A swivelling drive module hangs beneath this seat and pushes it up with as much as 9.8 kN. From the swivel axis: the slewing bearing's outer ring is 165 mm across with ten M5 screws on a 148 mm circle, and its inner ring, inside 124 mm, must turn freely; a slip ring 56 mm across passes the centre, with a lug reaching out to 32 mm, at 72° from the x axis. The slip ring's 4 mm flange lies on top, under four M4 x 12 screws on an 84 mm circle. Two chassis pads hold the seat down from below at y = ±220, with M8 screws at x = -4 and 44 and an 8 mm dowel at x = 20. Two 12 mm ribs stand on top at x = ±57 with 30 mm tabs at y = ±88. An encoder with a 26 mm spigot sits at x = 100, and two motor drivers, 120 x 80, at y = ±150. Two stop posts, 20 mm across, hang below on countersunk M8 screws, 108 mm out at ±34.4° from the x axis, and end the swivel at ±135°. M6 cover pillars stand on top at x = 90, y = ±200, and M5 screws hold the control shelf at x = -86, y = ±95. The bearing needs a flat, true register. Make 400 a year.

The register must be true, yet the ribs are welded on. So the plate is laser-cut from 15 mm S355, gets its ribs, and only then is faced underneath to 12 mm and given its register, 165.04 mm across and 4 deep. A further recess, 134 across and 1 mm deeper, frees the inner ring. But the slip ring's M4 x 12 screws, through 4 mm of flange and the 7 mm of plate left there, would stick out 1 mm and touch that ring. So the slip ring's designer is asked for M4 x 10, which end 1 mm inside the plate and still have 6 mm of thread. The plate's own M4 threads run right through and suit them.

Between ribs and pads the plate works alone. At y = 106, 4.9 kN x 114 mm = 559 N m bends a section 216 x 12, which gives 108 MPa against 355 at yield.

The outline narrows toward the pads. One dowel hole is round and the other a slot along y, so small errors in the pads' spacing don't jam the seat. The centre hole is 57 mm with a notch for the slip ring's lug. The drivers stand directly on the plate, which takes their heat.

CAD program (CadQuery, mm):

```python
"""Module seat."""

import math
import cadquery as cq

TAB_L = 30
TAB_PLAY = 0.2
HEAVY_T = 12
TOWER_X = 306
TOWER_END = 374
TOWER_MIDDLE = (TOWER_X + TOWER_END) / 2
SEAT_T = 12
SEAT_BACK = -100
SEAT_FRONT = 124
SEAT_Y = 233
RIB_X = 57
RIB_TAB_Y = 88
SEAT_SCREWS = [(TOWER_MIDDLE + x, 220) for x in (-24, 24)]
SHELF_SCREWS = [(x, y) for x in (-234, 234) for y in (-95, 95)]
PILLAR_AT = (410, 200)
SEAT_DOWEL_AT = (TOWER_MIDDLE, 220)
SEAT_DOWEL = 8
MODULE_X = 320
SWIVEL_RANGE = 135
SLEW_D = 165
SLEW_PITCH = 124
SLEW_OUTER_PCD = 148
SLEW_HOLES = 10
SLEW_SINK = 4
GEAR_MODULE = 2
GEAR_TEETH = 80
PINION_TEETH = 20
ENCODER_X = GEAR_MODULE * (GEAR_TEETH + PINION_TEETH) / 2
ENCODER_PILOT = 26
ENCODER_HOLES = [(0, y) for y in (-25, 25)]
STOP_R = 108
STOP_D = 20
STOP_ANGLE = 180 - SWIVEL_RANGE - math.degrees(2 * math.asin(STOP_D / 2 / STOP_R))
SLIP_PCD = 84
SLIP_WAY = 57
SLIP_LUG_W = 8
SLIP_LUG_R = 33
SLIP_LUG_ANGLE = 72
FLANGE_OUT = 12
DRIVER_L, DRIVER_W = 120, 80
DRIVER_AT = (0, 150)  # on the seat
CLEAR = {3: 3.4, 4: 4.5, 5: 5.5, 6: 6.6, 8: 9, 10: 11}  # ISO 273
SUNK_HEAD = 2.24  # ISO 10642, times the thread
LEAD_IN = 0.5


def polar(r, degrees):
    return r * math.cos(math.radians(degrees)), r * math.sin(math.radians(degrees))


def circle_of(pcd, count, start=0):
    return [polar(pcd / 2, start + 360 * k / count) for k in range(count)]


def quarters(x, y):
    return [(x, y), (x, -y), (-x, y), (-x, -y)]


SLEW_SEAT, SEAT_DOWEL_HOLE = SLEW_D + 0.04, SEAT_DOWEL + 0.2
OUTER_RING_HOLES = circle_of(SLEW_OUTER_PCD, SLEW_HOLES, 18)
SLEW_RELIEF, SLIP_HOLES = SLEW_PITCH + 10, circle_of(SLIP_PCD, 4, 45)
STOP_POSTS = [polar(STOP_R, a) for a in (STOP_ANGLE, -STOP_ANGLE)]
DRIVER_HOLES = [
    p
    for y in (10 - DRIVER_W / 2, DRIVER_W / 2 - 10)
    for p in quarters(DRIVER_AT[0] + (DRIVER_L + FLANGE_OUT) / 2, DRIVER_AT[1] + y)
]


def on_seat(points):
    return [(x - MODULE_X, s * y) for x, y in points for s in (1, -1)]


def make_module_seat():
    """With its ribs, the bearing's register stays flat to 0.02 mm under a laden module."""
    half = [(SEAT_FRONT, 60), (102, 212), (TOWER_END - MODULE_X + 4, SEAT_Y), (TOWER_X - MODULE_X - 4, SEAT_Y), (-80, 196), (SEAT_BACK, 100)]
    round_dowel, slotted_dowel = on_seat([SEAT_DOWEL_AT])

    # the lug of the slip ring's rotor passes here
    lug_way = (
        cq.Workplane("XY")
        .rect(SLIP_LUG_R + 1, SLIP_LUG_W + 2, centered=(False, True))
        .extrude(SEAT_T)
        .edges("|Z")
        .fillet(2)
        .rotate((0, 0, 0), (0, 0, 1), SLIP_LUG_ANGLE)
    )

    seat = (
        cq.Workplane("XY", origin=(0, 0, SEAT_T))
        .polyline(half + [(x, -y) for x, y in reversed(half)])
        .close()
        .extrude(-SEAT_T)
        .edges("|Z")
        .fillet(6)
        .pushPoints([(0, 0)])
        .hole(SLIP_WAY)
        .cut(lug_way)
        .pushPoints(SLIP_HOLES)
        .hole(4)
        # slots for the tabs of the ribs
        .pushPoints(quarters(RIB_X, RIB_TAB_Y))
        .rect(HEAVY_T + 2 * TAB_PLAY, TAB_L + 2 * TAB_PLAY)
        .cutThruAll()
        .pushPoints(OUTER_RING_HOLES)
        .hole(5)
        .pushPoints([(ENCODER_X, 0)])
        .hole(ENCODER_PILOT)
        .pushPoints([(ENCODER_X + x, y) for x, y in ENCODER_HOLES])
        .hole(4)
        .pushPoints(on_seat(SEAT_SCREWS))
        .hole(CLEAR[8])
        .pushPoints([round_dowel])
        .hole(SEAT_DOWEL_HOLE)
        .pushPoints([slotted_dowel])
        .slot2D(SEAT_DOWEL + 4, SEAT_DOWEL_HOLE, 90)
        .cutThruAll()
        .pushPoints(on_seat([PILLAR_AT]))
        .hole(6)
        .pushPoints(on_seat([SHELF_SCREWS[-1]]))
        .hole(5)
        .pushPoints(DRIVER_HOLES)
        .hole(4)
        # clearance holes, countersunk for ISO 10642
        .pushPoints(STOP_POSTS)
        .cskHole(CLEAR[8], SUNK_HEAD * 8, 90)
    )

    # the bearing's register and relief, from below
    seat = (
        seat.faces("<Z")
        .workplane(origin=(0, 0, 0))
        .cboreHole(SLEW_RELIEF, SLEW_SEAT, SLEW_SINK, SLEW_SINK + 1)
    )
    seat = seat.faces("<Z").edges(cq.selectors.RadiusNthSelector(-1)).chamfer(LEAD_IN)
    return (
        seat.faces(">Z")
        .edges(cq.selectors.NearestToPointSelector((ENCODER_X, 0, SEAT_T)))
        .chamfer(LEAD_IN)
    )


result = make_module_seat()
```
